A spigot's spout suits only large tubing. Laboratories also want to draw liquid through tubing of 1/4 and 5/16 in bore, with a piece that they push in and pull out by hand. The spout's lower end is the datum.

- Spout: a polypropylene socket, 13.4 mm at its mouth and narrowing 1 in 10 on the diameter, open for 13 mm upwards. Outside, its bead is 17.2 mm across.
- The joint must hold by itself, without seal or clip, although both mouldings vary a little in size.
- At least 1 L/min of water at 0.24 m of head.
- Pushing tubing on takes about 25 N upwards.
- Washed by hand, then disinfected with ethanol or bleach.
- 20,000 a year.

A 1-in-10 taper slopes only 0.05 per side, less than the friction between the two plastics, so a pushed-in shank wedges and stays. I give it the socket's taper and 0.05 mm more diameter, which it takes up in the last 0.5 mm of its 10 mm travel. The wings stop 2 mm below the spout, so a slightly large or small moulding still wedges. HDPE is softer than the spout and beds into it.

The nozzle grows from 6.2 to 7.6 mm for 1/4 in tubing, then steps to 8.8 mm for 5/16 in. Its 4.2 mm bore passes about 1.3 L/min and leaves 1 mm of wall at the tip.

Two wings, 25 mm across and 2.5 mm thick, reach past the spout's bead, so fingers can pull. It is injection moulded with the parting at the wings, and one tapered pin forms the whole bore.

The model, in build123d:

```python
"""Tubing adapter, upright, from the top of its wings, 2 mm below the spout's lower end.

SPOUT_END, ADAPTER_Z and spout() count from the spigot's own origin, 25.5 mm above the spout's lower end.
"""

from math import radians, tan
from build123d import *

DRAFT = 1  # degrees
SPOUT_END = -25.5
SPOUT_BORE, SPOUT_TAPER = 13.4, 0.1  # the adapter wedges in this 1 in 10 socket
WING_SPAN = 25
WING_TIP_D = 6
WING_HUB_D = 16
WING_T = 2.5
WING_GAP = 2
NOZZLE_L, NOZZLE_TIP_D, NOZZLE_ROOT_D, STEP_D, STEP_L = 21, 6.2, 7.6, 8.8, 7  # for tubing of 1/4 and 5/16 in bore
NOZZLE_BORE, SHANK_L, SHANK_WALL, SHANK_GRIP = 4.2, 10, 1.4, 0.05  # the gap under the spout lets the taper take up the mouldings' scatter
ADAPTER_Z = SPOUT_END - WING_GAP


def lean(length, angle=DRAFT):
    return length * tan(radians(angle))


def spout(z):
    """Radius of the spout's bore at height z."""
    return (SPOUT_BORE - (z - SPOUT_END) * SPOUT_TAPER) / 2


def make_adapter_bore():
    top = WING_GAP + SHANK_L
    mouth_r = spout(ADAPTER_Z + top) - SHANK_WALL
    with BuildPart() as bore:
        with BuildSketch(Plane.XZ):
            nozzle = (NOZZLE_BORE / 2, -NOZZLE_L), (STEP_D / 2 - SHANK_WALL, -WING_T)
            Polygon((0, -NOZZLE_L), *nozzle, (mouth_r - lean(top), 1), (mouth_r, top), (0, top), align=None)
        revolve()
    return bore.part


top = WING_GAP + SHANK_L
root_r, end_r = (spout(ADAPTER_Z + z) + SHANK_GRIP / 2 for z in (0, top - 1))
with BuildPart() as adapter:
    # two wings for the fingers
    with BuildSketch():
        Circle(WING_HUB_D / 2)
        with GridLocations(WING_SPAN - WING_TIP_D, 0, 2, 1):
            Circle(WING_TIP_D / 2)
        make_hull()
    extrude(amount=-WING_T)
    # stepped nozzle and tapered shank
    with BuildSketch(Plane.XZ):
        nozzle = (NOZZLE_TIP_D / 2, -NOZZLE_L), (NOZZLE_ROOT_D / 2, -STEP_L), (STEP_D / 2, 1 - STEP_L), (STEP_D / 2 + 0.3, -WING_T)
        Polygon((0, -NOZZLE_L), *nozzle, (root_r, 0), (end_r, top - 1), (end_r - 0.5, top), (0, top), align=None)
    revolve()
    add(make_adapter_bore(), mode=Mode.SUBTRACT)

result = adapter.part
```
